A lift column on a field robot is a channel 160 mm wide and 1,575 mm tall, open to the front. Its screw and guide need protection from rain, dust and hands while the lift moves. X is measured from the middle, Z from the foot, Y outward from the front edges. Blocks at both ends have M4 threads at X = ±24, Z = 10 and 1,555. The moving slide reaches out through the front with two ribs, at 62 to 72 mm on each side of the middle, anywhere between Z = 65 and 1,425. In front of the middle, its table, with a nylon glide strip, passes at Y = 3; behind, the slide's face passes at Y = -4, and the front of the screw lies at Y = -18. A brush strip, 118 mm wide, will be stuck to the back. Four a year; no load but wind and a leaning hand.

The ribs must pass on both sides, so the cover is a strip down the middle, held only at its ends. It is laser-cut from 2 mm 5052-H32, edges broken, powder coated. Flat sheet at Y = 0 to 2 leaves 1 mm to the passing table.

The strip is 118 mm wide, so its edges lie at 59 mm and clear the ribs by 3 mm. That width also backs the whole brush, whose bristles close the slots.

Above the ribs' highest point no slot is needed. From Z = 1,427, 2 mm above them, the sheet widens to the column's full 160 mm and keeps rain from the upper end.

Four 4.5 mm holes match the end blocks. The slide's passing parts guide the thin sheet only where they stand; with the slide at the top, some 1,245 mm below it are free. There the sheet's bending resists a push in the middle with only about 0.5 N per mm, and the end screws can slip in their holes. So a leaning hand bows it in by some 16 mm, until the brush's back rubs on the screw, and the moving table can catch fingers where the sheet gives way. As drawn, the cover is no guard against a leaning hand: the lift must stand still whenever someone is within reach of the column.

CAD program (CadQuery, mm):

```python
"""Column cover, drawn lying flat: Y here is the height above the column's foot, Z runs outward from its front edges."""

import cadquery as cq

COLUMN_W = 160
COLUMN_L = 1575
HEAD_H = 40
HEEL_H = 20
COVER_SCREW_X = 24
COVER_W, COVER_T, COVER_HEAD = 118, 2, 148
PASS = {3: 3.4, 4: 4.5, 5: 5.5, 6: 6.6, 8: 9, 10: 11, 12: 13}


def cover_screws():
    return [(x, z) for x in (-COVER_SCREW_X, COVER_SCREW_X) for z in (HEEL_H / 2, COLUMN_L - HEAD_H / 2)]


cover = (
    cq.Workplane("XY")
    .rect(COVER_W, COLUMN_L)
    .extrude(COVER_T)
    .translate((0, COLUMN_L / 2, 0))
)
head = (
    cq.Workplane("XY")
    .center(0, COLUMN_L - COVER_HEAD / 2)
    .rect(COLUMN_W, COVER_HEAD)
    .extrude(COVER_T)
)
screw_holes = cq.Workplane("XY").pushPoints(cover_screws()).circle(PASS[4] / 2).extrude(COVER_T)

result = cover.union(head).cut(screw_holes)
```
